In each wrist joint of the arm a passage that turns with the slow output must lead the wires through the spinning motor shaft. The same piece brings the output's angle back to an encoder at the rear.

All distances are from its front end. The first 4.8 mm is bonded into the output hub, bore 12.06 mm, with the front end against a shoulder. The motor shaft surrounds it from 5.5 to 80.6 mm with a 12.8 mm bore and turns at up to 3030 rpm. Two circuit boards follow: one with a 14 mm hole at 83 to 84.6 mm, one with a 12.5 mm hole at 94.6 to 96.2 mm.

The encoder ring's hub has an 11 mm bore and is 5.8 mm long. It slides on from the rear, and its front face must stop at 86 mm, since that sets the reading gap. The rear end runs in a ball bearing of 10 mm bore, 4 mm wide, at 101.2 to 105.2 mm.

Wire plugs measuring 7.9 mm over their corners must pass. We need 600 a year.

The plug and the motor shaft leave little choice. A 12 × 1.5 mm drawn tube has a 9 mm bore, which passes the 7.9 mm plug, and it keeps 0.4 mm clear of the shaft all round. I saw it a little long, face both ends to 105.2 mm and turn its tail. The front end must be square, since it stands against the hub's shoulder and the 86 mm count from it. Drawn tube can run about 0.08 mm over its 12 mm and would then not enter the hub's 12.06 mm bore, so I also skim the first 5 mm to 12 mm at most.

There are two steps. The encoder hub sits on 10.99 mm and stops against a shoulder 86 mm from the front, so the tube brings only one turned length into the reading gap. The reducer, the spacers and the encoder board's thickness count in it too, and the board alone can vary by about 0.16 mm, so I measure the gap on the first joints before I leave out shims. The bearing sits on 9.99 mm. That seat is 4.5 mm long for a 4 mm bearing, so the next step stays clear of the inner ring.

The wall is down to 0.5 mm at the bearing. That is acceptable because this end carries only the tube and a light ring, while the joint's torque goes elsewhere.

Aluminium is not magnetic, so it doesn't disturb the encoder. Anodising gives the wires a harder surface to rub on.

The model, in OpenSCAD:

```openscad
// Small cable tube.

$fn = 96;

FIT = 0.01;  // off the diameters that centre the encoder rings: h5 in H6
TUBE_D = 12;
TUBE_BORE = 9;  // the larger bus plug is 7.9 over its corners
TUBE_FRONT = 1;
TUBE_SEAT = 11;
BEARING_WIDE = 5;  // 6803
TAIL_BORE = 10;
TAIL_WIDE = 4;
REAR_PLATE = 6;
READER_GAP = 1.4;  // board to ring, 0.5 clear of the reader
STACK_PILLAR = 10;
BOARD_THICK = 1.6;
BRACKET_THICK = 2.5;
BRACKET_WEB = 1.5;
GROMMET_LIP = 1.5;

// The small size of joint
gear_back = -26;
stator_long = 18;
brake_long = 12;

front_bearing = gear_back - 2.5 - BEARING_WIDE;
stator_front = front_bearing - 1;
stator_back = stator_front - stator_long;
sleeve_back = stator_back - 3.5;
plate_back = sleeve_back - REAR_PLATE;
pillar = brake_long + 8;
encoder = plate_back - pillar;
output_ring = encoder - BOARD_THICK - READER_GAP;
board = encoder - BOARD_THICK - STACK_PILLAR;
bracket = board - BOARD_THICK - STACK_PILLAR - BRACKET_THICK;

TAIL_SEAT = BRACKET_WEB + GROMMET_LIP + 0.5;  // the tail bearing's shoulder, from the back of its bracket

// Half section, as (radius, z), with its outer edges and bore mouths chamfered
module tube_profile(chamfer = 0.15) {
    tail = bracket + TAIL_SEAT;
    shoulder = tail + TAIL_WIDE + 0.5;
    bore_r = TUBE_BORE / 2;
    tail_r = (TAIL_BORE - FIT) / 2;
    seat_r = (TUBE_SEAT - FIT) / 2;
    tube_r = TUBE_D / 2;

    polygon([
        // tail, in its ball bearing
        [bore_r + chamfer, tail],
        [tail_r - chamfer, tail],
        [tail_r, tail + chamfer],
        [tail_r, shoulder],
        // seat of the encoder ring
        [seat_r - chamfer, shoulder],
        [seat_r, shoulder + chamfer],
        [seat_r, output_ring],
        // tube
        [tube_r - chamfer, output_ring],
        [tube_r, output_ring + chamfer],
        [tube_r, TUBE_FRONT - chamfer],
        [tube_r - chamfer, TUBE_FRONT],
        // bore
        [bore_r + chamfer, TUBE_FRONT],
        [bore_r, TUBE_FRONT - chamfer],
        [bore_r, tail + chamfer]
    ]);
}

// Brings the output's angle back to its encoder ring, and shields the wires from shaft and boards; its tail runs in a ball bearing.
// The front end is at z = 1, and the tube runs from there toward -z.
module cable_tube() {
    rotate_extrude() tube_profile();
}

cable_tube();
```
